- Carries one end of a balance spring beside an arm's shoulder.
- Datum: the flat seat that it stands on. This is either a 12 mm block with a clearance hole, or a 4 mm wheel web with a slot, 5.5 mm wide and 9.5 mm long, in which the pin is set up to 2 mm either way to trim the balance. An M5 screw comes through from behind.
- The spring's eye runs on a bronze roller: bore 8, outside 15, length 7 mm, centred 21 mm above the seat. The roller must turn freely and not come off.
- The spring pulls square to the pin with up to 447 N.
- The spring's coils, 34 mm across, are centred at the same height and must stay clear of the seat.
- The arm swings slowly, many thousand times, in dry air.
- Four in each arm: 400 a year.

With 447 N acting 21 mm up, the foot sees 9.4 N m. A 16 mm body with a 0.4 mm chamfer tips over its rim, 7.6 mm from the screw, and pulls the M5 with 1.2 kN, which its tightening force covers. Along the wheel's slot only friction holds the pin: 4.5 N m on the screw clamps it with about 4.5 kN, which at a friction of 0.15 holds 675 N against the spring's 447 N.

The body is 17.4 mm long and ends in a 7.98 mm spigot 7.2 mm long, so the 7 mm roller has 0.1 mm of play at each end. An M5 button screw in the tip keeps it on. That thread hollows the spigot, but the pull is only 3.6 mm from its root: 1,610 N mm / 42 mm³ gives 38 MPa.

I turn the pin from 303 stainless bar, on which the bronze roller runs well and which needs no plating. Both ends are tapped M5. The two drilled holes end 2.8 mm apart at their full width; the drills' 118° points leave 0.3 mm between them, which does no harm, as nothing is sealed there and the 16 mm body carries the load round them.

The part in CadQuery (millimetres):

```python
"""Spring pin."""

import cadquery as cq

PITCHES = {2: 0.4, 2.5: 0.45, 3: 0.5, 4: 0.7, 5: 0.8, 6: 1, 8: 1.25, 12: 1}  # ISO coarse, except M12 x 1, which is a fine thread
SLIP = 0.02


def tapped(body, face, m, depth):
    """Blind threads, with the tap drill three pitches deeper."""
    body = body.faces(face).workplane().hole(m, depth)
    return body.faces(face).workplane().hole(m - PITCHES[m], depth + 3 * PITCHES[m])


def make_spring_pin():
    head = cq.Workplane("XY").circle(16 / 2).extrude(17.4).edges("%CIRCLE").chamfer(0.4)
    stem = (
        cq.Workplane("XY", origin=(0, 0, 17.4))
        .circle((8 - SLIP) / 2)
        .extrude(24.6 - 17.4)
        .faces(">Z")
        .edges()
        .chamfer(0.4)
    )
    pin = head.union(stem)
    pin = tapped(pin, "<Z", 5, 9.5)
    return tapped(pin, ">Z", 5, 7.5)


result = make_spring_pin()
```
